Please design the left half of the upper chord of our overhead robot beam. Measure from its left end, and from the middle and top of the lower chord, a 300 x 300 x 12 mm tube.

- It is welded along the lower chord and butted to the right half at 4,600 mm.
- A 60 mm wide rail pad is welded on top, centred 5 mm behind the middle, 200 to 300 mm up; so are tray arms, from 60 mm behind the middle.
- Stay within 150 mm behind the middle and leave at least a 90 mm step in front.
- An end stop sits on the front face: four M12 screws at 295 and 345 mm along, 90 and 160 mm up. Its 100 mm long foot takes 50 kN along the beam, 65 mm before the face.
- Two carriages put 17.5 kN in the middle of a 4.2 m span; sag under 0.3 mm.

Indoors; the joined halves are closed by welding. 60 a year.

Sag decides the section. The lower chord alone has a second moment of about 1.8 × 10⁸ mm⁴ and would sag 0.72 mm. With a 200 x 250 x 12 mm tube welded on top, the pair reaches 6.8 × 10⁸ mm⁴ and sags 0.19 mm.

I take cold-formed hollow section in S355, sawn to 4,600 mm. Its 200 mm width, flush at the back, leaves a 100 mm step at the front. Its 250 mm height puts the rail pad in the middle of the allowed range.

The pad's front edge lies 25 mm behind the tube's front face, but the tube's rounded corner reaches 29 to 43 mm in. So that edge has no flat under it and stands up to 4 mm clear. Its weld must change: close the gap with a first run, then lay the fillet with its leg longer by the gap.

The stop's screws go straight into the front wall. The crash moment is 50 kN × 65 mm = 3.25 kN m, which pulls the two far screws with about 19.5 kN each. The 12 mm wall gives them a thread one diameter long, tapped after welding.

An 8 mm vent in the rear wall, 250 mm from the end, lets hot air out while the tube is welded shut.

The part in build123d (millimetres):

```python
"""Upper tube left.

x runs along the beam, with the tube's left end at -160. y (to the rear) and z (up) start in the tube's own middle,
50 behind the lower chord's middle and 125 above its top.
"""

from build123d import *

STOP_HOLES = [(x, y) for x in (-75, -25) for y in (-35, 35)]
COLUMN_H = 2400
BEAM_X = -160
BEAM_L = 9200
BEAM_WALL = 12
LOWER, UPPER_W, UPPER_H = 300, 200, 250
UPPER_Z = COLUMN_H + LOWER + UPPER_H / 2
UPPER_Y = (LOWER - UPPER_W) / 2
UPPER_FACE = LOWER / 2 - UPPER_W
SIDE_STOP_XS, SIDE_STOP_Z = (210, 8830), 2825
X, Y, Z = Vector(1, 0, 0), Vector(0, 1, 0), Vector(0, 0, 1)
DOWN = (Align.CENTER, Align.CENTER, Align.MAX)


def frame(origin, x=X, z=Z):
    return Location(Plane(origin, x_dir=x, z_dir=z))


def mouths(points, way):
    return Locations(*[Location(Plane(p, z_dir=-way)) for p in points])


def holes(points, d, depth, way=-Z):
    with mouths(points, way):
        Cylinder(d / 2, depth, align=DOWN, mode=Mode.SUBTRACT)


def hollow_section(w, h, wall, plane=Plane.YZ):
    """Cold-formed, EN 10219. Outer corners are drawn at twice the wall; on a 12 mm wall the real ones are 2.4 to 3.6 times."""
    with BuildSketch(plane) as section:
        RectangleRounded(w, h, 2 * wall)
        RectangleRounded(w - 2 * wall, h - 2 * wall, wall, mode=Mode.SUBTRACT)
    return section.sketch


SIDE_STOPS = [frame((x, UPPER_FACE, SIDE_STOP_Z), way * X, -Y) for x, way in zip(SIDE_STOP_XS, (1, -1))]


def beam_half(half):
    return BEAM_X + half * BEAM_L / 2, BEAM_X + (half + 1) * BEAM_L / 2


half = 0

start, end = beam_half(half)
with BuildPart() as tube:
    extrude(hollow_section(UPPER_W, UPPER_H, BEAM_WALL, Plane.YZ.offset(start)), end - start)
    holes([(SIDE_STOPS[half] * Pos(x, y)).position - Vector(0, UPPER_Y, UPPER_Z) for x, y in STOP_HOLES], 12, BEAM_WALL, Y)
    holes([(start + UPPER_H, UPPER_W / 2, 0)], 8, BEAM_WALL, -Y)  # vent

result = tube.part
```
